Below the sliding glass front of a clean bench, a ledge projects from the cabinet body. It carries the front posts and receives the closing glass.

- Datum: the body's front face, at mid-width, level with the underside of the floor.
- The body is 1,800 mm wide. Its front corners have a 3.2 mm outside radius, and its floor has a front flange 70 mm high.
- The worktop surface is 70 mm above the datum; spills must run off over the ledge.
- A hollow post, 50 mm wide, stands at each end, flush with the body's side. Its front is 45 mm ahead of the body, with a 9.2 mm outer corner radius.
- Two rubber buffers, 36 × 10 mm, lie 868 mm either side of the middle and 6 mm ahead of the body. The glass is 1,730 mm wide. It and its fittings weigh 147 N, or 74 N on each buffer if their counterweight is lost.
- Knees need the space below the datum.
- Neighbours are welded 1.2 mm steel. The shop folds up to 2 m and makes 400 benches a year.

A shallow tray, open towards the body, gives the ledge its top, front and underside from one sheet. It is 1.2 mm DC01, laser-cut, folded, welded to the body and powder-coated. Its longest folds are 1,768 mm, within the shop's 2 m.

The front is 70 mm high, so the top lies level with the worktop and spills cross it without a step. The underside stays level with the floor and takes no knee room.

Top and bottom flanges reach 45 mm back to the body. The end returns are 45.7 mm deep: the extra 0.7 mm brings them onto the curve of the body's corners, where a square end would leave a gap to weld.

The end corners have an 8 mm inside radius to line up with the posts. The long flanges stop 16 mm short of each end to free these bends, and the openings on top lie under the posts.

A buffer bears on 34 mm of the top's length, but the glass presses only on its inner 15 mm, 6 mm from the top's weld. Even as a cantilever 15 mm wide, the top sees 74 × 6 / (15 × 1.2² / 6) = 123 MPa. DC01 may yield from 140 MPa, and the sheet on either side shares the load.

The model, in build123d:

```python
"""Sill."""

from build123d import *

WIDTH = 1800
T = 1.2
BEND_R = 2                                 # inside radius of the bends
BEND = BEND_R + T
BASE_Z = 670
WORK_Z = 740
POST_D = 45
POST_R = 8
BUTT = 0.7                                 # posts and sill reach onto the bend of the sides
OUTER_X = WIDTH / 2
UP = (0, 0, 1)
FRONT = (0, -1, 0)
RIGHT = (1, 0, 0)


def site(x, y, z, way):
    """A place whose z axis points along way."""
    return Location(Plane((x, y, z), x_dir=(0, way[0], 0) if way[0] else RIGHT, z_dir=way))


def folded(plane, points, start, end, t=T, radii=None):
    """Sheet that lies left of a polyline in plane, from start to end along the normal."""
    path = [Vector(p) for p in points]
    lefts = [Vector(UP).cross(b - a).normalized() for a, b in zip(path, path[1:])]
    inner = [p + (m + n) * t / (1 + m.dot(n)) for p, m, n in zip(path, lefts[:1] + lefts, lefts + lefts[-1:])]
    middle = plane.offset((start + end) / 2)
    with BuildPart() as sheet:
        with BuildSketch(middle):
            Polygon(*path, *inner[::-1], align=None)
        extrude(amount=(end - start) / 2, both=True)
        for n, r in enumerate(radii or [max(BEND_R, t)] * (len(path) - 2), 1):
            hollow, ridge = (inner[n], path[n]) if lefts[n - 1].cross(lefts[n]).Z > 0 else (path[n], inner[n])
            for corner, radius in ((hollow, r), (ridge, r + t)):
                fillet(sheet.edges().sort_by_distance(middle.from_local_coords(corner))[0], radius)
    return sheet.part


def pierce(at, places, size):
    """Holes (a diameter) or cut-outs (width, height) at places of the product, in the piece that stands at at."""
    with Locations(*[at.inverse() * place for place in places]):
        if isinstance(size, tuple):
            Box(*size, 8, mode=Mode.SUBTRACT)
        else:
            Cylinder(size / 2, 8, mode=Mode.SUBTRACT)


high, x = WORK_Z - BASE_Z, OUTER_X - 2 * POST_R
with BuildPart() as sill:
    add(folded(Plane.XY, [(-OUTER_X, BUTT), (-OUTER_X, -POST_D), (OUTER_X, -POST_D), (OUTER_X, BUTT)], 0, high, radii=[POST_R] * 2))
    pierce(Pos(), [site(0, -POST_D, z, FRONT) for z in (0, high)], (2 * (x + T), 2 * BEND))
    add(folded(Plane.YZ, [(0, high), (-POST_D, high), (-POST_D, 0), (0, 0)], -x, x))

result = sill.part
```
